On a pipetting robot's arm, eight upright plastic posts lead the tubing to eight tips. They stand in a row on a 3 mm sheet shelf. This part lies under the shelf and holds all eight.
- Posts: 14 mm diameter, 115 mm high, at 16 mm pitch in a straight line. Each has an M8 x 1 stud that reaches 14 mm down from the shelf's top face, through an 8.4 mm hole.
- A tube and a thin lead leave each stud downward and must stay free.
- The row is 12 mm from the shelf's free edge. The top of a side sheet lies 22 mm below the shelf's underside.
- Take 5 N sideways at the top of a post, from a snagged tubing loop.
- Posts are fitted and changed from above, with no room for a spanner below.
- One per machine, 300 machines a year.

Eight separate nuts would be awkward here. An M8 nut is 13 mm across flats, so at 16 mm pitch only 3 mm would remain between neighbours for a spanner. One bar with eight M8 x 1 threads replaces them. Once two posts are started it cannot turn, and the posts themselves clamp it to the shelf.

It is flat 6061-T6 bar, 16 x 10 mm, sawn to 136 mm, then drilled and tapped. Nothing else needs machining.

The studs reach 11 mm below the 3 mm shelf, so a 10 mm bar uses its full depth of thread and each stud still comes 1 mm through. The tube and lead leave freely from its open end. A snagged loop pulls on the thread with 5 N x 115 mm / 7 mm = 82 N, as the post tips over the edge of its 14 mm foot.

The 16 mm width leaves 4 mm of metal beside each thread and keeps the bar 4 mm inside the shelf's edge.

CAD program (CadQuery, mm):

```python
"""Post bar. Its top face, at z = 0, lies against the shelf's underside.

x is measured from the line of the tips; the shelf's free edge is at x = -70.
"""

import cadquery as cq

CHANNELS = 8
POSTS = [(-58, 215 + 16 * i) for i in range(CHANNELS)]

(x, first), (_, last) = POSTS[0], POSTS[-1]

# the nut of all eight posts
result = (
    cq.Workplane("XY")
    .center(x, (first + last) / 2)
    .rect(16, last - first + 24)
    .extrude(-10)
    .cut(cq.Workplane("XY").pushPoints(POSTS).circle(8 / 2).extrude(-10))
)
```
